A two-wheeled driving base is kept level by a fixed castor at each end, standing clear of the body. This part carries one castor from the body's upright wall.

Heights are above the ground, distances out from the wall's face. They hold for one end; at the other the castor, the nuts and this part all sit 15 mm higher under the same lid, whose edge is at 240 mm. The lid's limit below allows for that.
- Castor: top plate at 150 mm height, centred 153 mm out, 105 mm long in the direction of travel and 85 mm wide. Its 9 mm holes lie on 80 × 60 mm.
- Wall: four fixed M8 nuts, 72 mm apart across, in rows at 181 and 211 mm. Bolts go in from outside.
- A lid overhangs the wall: stay below 225 mm.
- Worst load: 1.6 kN upward at the castor's centre.
- It must not spring noticeably, and it lives outdoors.
- 200 a year.

One bend makes the part: an arm over the castor's plate and an upright on the wall. It is laser-cut from 8 mm S355 and folded to a 10 mm inner radius, with no welds in the load path.

The worst section is the upright across the lower bolt holes. The load stands 149 mm from its middle, so it bends under 1.6 × 149 = 238 N m. With 82 mm of metal left, 8 mm gives 875 mm³ and 272 MPa, below the 355 MPa yield. At 6 mm it would be over 480 MPa.

The width of 100 mm covers the castor's plate and leaves 14 mm outside the wall bolts' centres. The arm reaches 207 mm out, just past the plate, and the upright ends at 223 mm, under the lid.

The wall holes lie close to the bend, so they are drilled after folding. The part is then painted, as bare S355 would rust outdoors. The arm has one further 9 mm hole, 84 mm out.

The part in CadQuery (millimetres):

```python
"""Castor bracket. S355MC, for cold forming.
z is the height above the ground; the wall's face is at y = -155, and out is toward -y."""

import cadquery as cq

SHEET = 2
CLEAR = {3: 3.4, 4: 4.5, 5: 5.5, 6: 6.6, 8: 9, 12: 13}  # ISO 273 medium, but fine for M12
LID_Y = 160
LID_PLAY = 3  # gap between the wall and the lid's overhanging edge
HULL_Y = LID_Y - SHEET - LID_PLAY
BRACKET_T, BRACKET_BEND_R = 8, 10
BRACKET_W, BRACKET_Z, BRACKET_TOP, BRACKET_END, BRACKET_R = 100, 150, 223, 362, 9
BRACKET_HOLE_Y = 239
WALL_ROWS = (181, 211)
WALL_BOLTS = [(x, z) for x in (-36, 36) for z in WALL_ROWS]
CASTOR_Y = 308
CASTOR_HOLES = (60, 80)


def make_bracket_blank():
    outer_r = BRACKET_BEND_R + BRACKET_T
    return (
        cq.Workplane("YZ")
        .moveTo(-BRACKET_END, BRACKET_Z)
        .lineTo(-HULL_Y - outer_r, BRACKET_Z)
        .tangentArcPoint((outer_r, outer_r))
        .lineTo(-HULL_Y, BRACKET_TOP)
        .lineTo(-HULL_Y - BRACKET_T, BRACKET_TOP)
        .lineTo(-HULL_Y - BRACKET_T, BRACKET_Z + outer_r)
        .tangentArcPoint((-BRACKET_BEND_R, -BRACKET_BEND_R))
        .lineTo(-BRACKET_END, BRACKET_Z + BRACKET_T)
        .close()
        .extrude(BRACKET_W / 2, both=True)
        .edges("|Z and <Y")
        .fillet(BRACKET_R)
        .edges("|Y and >Z")
        .fillet(4)
        .copyWorkplane(cq.Workplane("XY", origin=(0, -CASTOR_Y, BRACKET_TOP)))
        .rarray(*CASTOR_HOLES, 2, 2)
        .hole(CLEAR[8])
        .copyWorkplane(cq.Workplane("XY", origin=(0, -BRACKET_HOLE_Y, BRACKET_TOP)))
        .hole(CLEAR[8])
    )


blank = make_bracket_blank()
bracket = (
    blank.copyWorkplane(cq.Workplane("XZ", origin=(0, -BRACKET_END, 0)))
    .pushPoints(WALL_BOLTS)
    .hole(CLEAR[8], 2 * BRACKET_END)
)

result = bracket
```
